A hold-down arm swings on a shaft that runs through the top of a box-shaped post. Two equal side plates, 184 mm apart between centres, join the post's front to its back. y runs back from the front plate's rear face, and z up from the post's foot.

- The front plate is 579 mm high. It carries a bearing with its axis at z 482 and its upper bolts at z 558.
- A shelf for the rear bearing rests on the sides from y 175 to 285, with its underside at z 377.6. The back plate ends at y 285.
- The arm's lever swings through the plane of one side between y 105 and 125, down to z 468.
- The arm's cylinder loads the shaft sideways with up to 1.9 kN.
- A sling may pass through both sides and lift the whole machine, estimated at 1.55 t. It needs a 50 mm opening.
- 240 plates a year.

Each side is a flat plate of S235, 10 mm thick and laser-cut, because its stepped outline costs no more to cut than a rectangle.

The step makes room for the lever. Behind y 80 the plate drops to z 377.6, where the shelf lies on it. The tall part in front ends 25 mm short of the lever. A full-height plate would stop the arm from swinging.

The tall part slopes from z 502 up to 572 at the front plate. It thus backs that plate past the upper bearing bolts at 558.

Sideways load is light work for the pair: 1.9 kN x 482/184 = 5 kN up or down in each plate, under 2 MPa over its 285 mm foot.

The sling hole is 60 mm, centred 110 mm below the shelf, which leaves 80 mm of plate above it. Half the machine, 7.6 kN, shears that by 7600/(2 x 80 x 10) = 5 MPa.

Both rims of the hole have a radius of 4 mm, because a loaded textile sling that bends over a square rim can be cut through. The laser leaves them square, so they are milled round before the plate is welded in, while both faces can be reached. It is still a tight bend, so a textile sling must also wear a cut-resistant sleeve where it passes through, and the machine's lifting instructions must say so.

The part in CadQuery (millimetres):

```python
"""Post side, drawn lying flat: x runs back from the front plate, y up from the post's foot."""

import cadquery as cq

TUBE = 90
FOOT_T = 15
BASE_TOP = FOOT_T + TUBE
PED_H = 1135
PED_TOP = BASE_TOP + PED_H
PIVOT_Z = 1722
POST_Y0 = 525
POST_Y1 = 830
POST_T = 20
POST_SHELF_T = 25
PILLOW_H = 79.4

POST_AXIS = PIVOT_Z - PED_TOP
POST_SHELF = POST_AXIS - PILLOW_H - POST_SHELF_T

length = POST_Y1 - POST_Y0 - POST_T
plate = (
    cq.Workplane("XY")
    .polyline([
        (0, 0),
        (length, 0),
        (length, POST_SHELF),
        (80, POST_SHELF),
        (80, POST_AXIS + 20),
        (0, POST_AXIS + 90),
    ])
    .close()
    .extrude(10)
    .edges("|Z")
    .edges(cq.selectors.NearestToPointSelector((80, POST_SHELF, 5)))
    .fillet(10)
)
plate = plate.cut(
    cq.Workplane("XY").center(length / 2, POST_SHELF - 110).circle(60 / 2).extrude(10)  # sling hole
)
plate = plate.edges(cq.selectors.RadiusNthSelector(-1)).fillet(4)  # both rims of the sling hole, the largest circles

result = plate
```
